Twenty keys of a robot's keypad have to press small switches on a circuit board through openings in the panel above it. The board's face is z = 0 and the panel's underside z = 2.5; the switches are 1.5 mm high and stand at x 9, 29, 45.5, 62, 78.5 and 100 in rows at y 16, 0 and -16, with two more at x -7.5, y ±8.5. The openings are 13 x 12 mm with 2 mm corners, in panels 2.5 or 3.5 mm thick; a display ends at x -34.5, the board's edges lie at y ±28.5, and spacers up to 8 mm across stand at x 89.25, y ±24.5 and at x -27, y ±23. Fingers may carry flux or solvent, and each robot has two keypads, which makes 600 a year.

Twenty separate caps would need twenty guides, so one silicone pressing carries all the keys and also fills the 2.5 mm gap between board and panel. Clamped there, it needs no fastening.

Each key is 12 x 11 mm, 0.5 mm clear of its opening all round, and tapers by 2 degrees so that it leaves the mould. It rises 4.2 mm above the mat: 1.7 mm proud of the thinner panel and 0.7 mm proud of the thicker one, so one mould serves both.

The key hangs in a web 0.5 mm thick and 1.5 mm wide, which is what bends when it is pressed. Under it, a 5 mm pad ends at z = 1.7, 0.2 mm above the switch, so that a clamped mat does not hold a key down. Between neighbouring webs at least 1.5 mm of full thickness remains to rest on the board, except where the air grooves cross it. Notches of 8.3 mm clear two of the spacers, and the mat ends short of the other two.

Seven grooves in the underside, 2 mm wide and 0.3 mm deep, let the air out from under the keys. Each runs along a column of keys, joins its pockets and comes out at both edges of the mat. Without them the pockets would be closed. Each holds about 400 mm³, and the 0.2 mm down to the switch displaces 33 mm³ of it: if the mat seals on the board, that alone takes about 1.5 N, and air that has leaked out leaves a suction that slows the key's return.

The model, in CadQuery:

```python
"""Key mat."""

import cadquery as cq

INSERT_BOSS = 8


def grid(xs, ys):
    return [(x, y) for x in xs for y in ys]


def pair(size, middle=0):
    return middle + size, middle - size


KEY, MAT = (12, 11), 2.5
KEYS = grid((9, 29, 45.5, 62, 78.5, 100), (16, 0, -16)) + grid((-7.5,), pair(8.5))
KEYPAD_SCREWS = grid((-27,), pair(23)) + [(89.25, 24.5), (89.25, -24.5)]
KEY_HEIGHT, KEY_WEB, KEY_WEB_T, SWITCH_ROOM = 4.2, 1.5, 0.5, 1.7
AIR_GROOVE = (2, 0.3)  # width, depth


def rectangles(points, length, width, radius):
    return cq.Sketch().push(points).rect(length, width).reset().vertices().fillet(radius)


def key_mat(keys, size, height, screws):
    """Each key hangs in a thin web, with a pad 0.2 over its switch; a groove along each column lets the air out."""
    xs, ys = [x for x, _ in keys], [y for _, y in keys]
    middle = ((max(xs) + min(xs)) / 2, (max(ys) + min(ys)) / 2)
    mat = (
        cq.Workplane("XY")
        .center(*middle)
        .rect(max(xs) - min(xs) + size[0] + 6, max(ys) - min(ys) + size[1] + 6)
        .extrude(MAT)
        .edges("|Z")
        .fillet(2)
    )
    caps = cq.Workplane("XY", origin=(0, 0, MAT)).placeSketch(rectangles(keys, *size, 1.5)).extrude(height, taper=2)
    pockets = (
        cq.Workplane("XY")
        .placeSketch(rectangles(keys, size[0] + 2 * KEY_WEB, size[1] + 2 * KEY_WEB, 3))
        .extrude(MAT - KEY_WEB_T)
    )
    pads = cq.Workplane("XY", origin=(0, 0, SWITCH_ROOM)).pushPoints(keys).circle(5 / 2).extrude(MAT - SWITCH_ROOM)
    grooves = (
        cq.Workplane("XY")
        .pushPoints(grid(sorted(set(xs)), (middle[1],)))
        .rect(AIR_GROOVE[0], max(ys) - min(ys) + size[1] + 8)  # out past both edges
        .extrude(AIR_GROOVE[1])
    )
    holes = cq.Workplane("XY").pushPoints(screws).circle((INSERT_BOSS + 0.3) / 2).extrude(MAT)
    return mat.union(caps).cut(pockets).union(pads).cut(grooves).cut(holes)


result = key_mat(KEYS, KEY, KEY_HEIGHT, KEYPAD_SCREWS)
```
